One leg strut of a drone, please, 100 a year. It rises from the end of a skid, a 20 mm round tube lying level, and is welded to it in a square corner. It leans 20.5° from upright, sideways to the skid.

Measure along the strut from where its axis meets the skid's. A bracket's socket, 20.2 mm bore, has its mouth at 449 mm and its bottom at 487 mm. An M4 cross bolt passes at 465 mm. Looking down the strut from the bracket, with the skid running away from the corner as zero, the bolt's axis is turned 61.6° clockwise.

The worst landing puts 590 N straight up on that corner. Assume that the rest of the leg gives no help.

Round 20 mm tube fits the socket with 0.2 mm of play and matches the skid at the corner. It has to be welded, so I use 6061-T6.

The landing load has a sideways part of 590 × sin 20.5° = 207 N. Over the 449 mm to the socket's mouth, that is 93 N m. A 1.5 mm wall gives 375 mm³ and 248 MPa, plus 6 MPa of compression, just under the yield of about 275. A 1 mm wall would see 344 MPa and bend. The highest stress lies far from the weld, which softens the metal near it.

The lower end is sawn at 45°, so strut and skid meet in a mitre with a full ring to weld. The upper end is square and stands on the socket's bottom, so the landing load doesn't go through the bolt. The bolt's hole is 4.2 mm, drilled at the stated angle.

The part in CadQuery (millimetres):

```python
"""Slanted strut B."""

import math
import cadquery as cq

ARM_Z = 485
LEG_D, LEG_WALL, SKID_X, SLANT_R = 20, 1.5, 328, 300  # a slanted strut aims at its arm's axis at SLANT_R
LEG_DROP, LEG_SPREAD = ARM_Z - LEG_D / 2, SKID_X - SLANT_R / 2
SLANT_L = math.hypot(LEG_DROP, LEG_SPREAD)
ROLL = math.degrees(math.atan2(LEG_SPREAD * math.sin(math.radians(60)), LEG_DROP))  # of a slanted bracket about its arm
BOLT_TURN = math.degrees(math.acos(math.cos(math.radians(ROLL)) / 2))  # of the cross bolt from the skid
SOCKET_FROM = 20
SOCKET_BOLT = 42
BOLT_HOLE = 4.2

turn = -BOLT_TURN

strut = (
    cq.Workplane("XY")
    .workplane(offset=-LEG_D)
    .circle(LEG_D / 2)
    .circle(LEG_D / 2 - LEG_WALL)
    .extrude(SLANT_L - SOCKET_FROM + LEG_D)
)

# mitred to the skid, which lies along x
mitre = (
    cq.Workplane("XZ")
    .polyline([(-2 * LEG_D, -2 * LEG_D), (2 * LEG_D, -2 * LEG_D), (2 * LEG_D, 2 * LEG_D)])
    .close()
    .extrude(LEG_D, both=True)
)

bolt = (
    cq.Workplane("YZ")
    .circle(BOLT_HOLE / 2)
    .extrude(LEG_D, both=True)
    .rotate((0, 0, 0), (0, 0, 1), turn)
    .translate((0, 0, SLANT_L - SOCKET_BOLT))
)

result = strut.cut(mitre).cut(bolt)
```
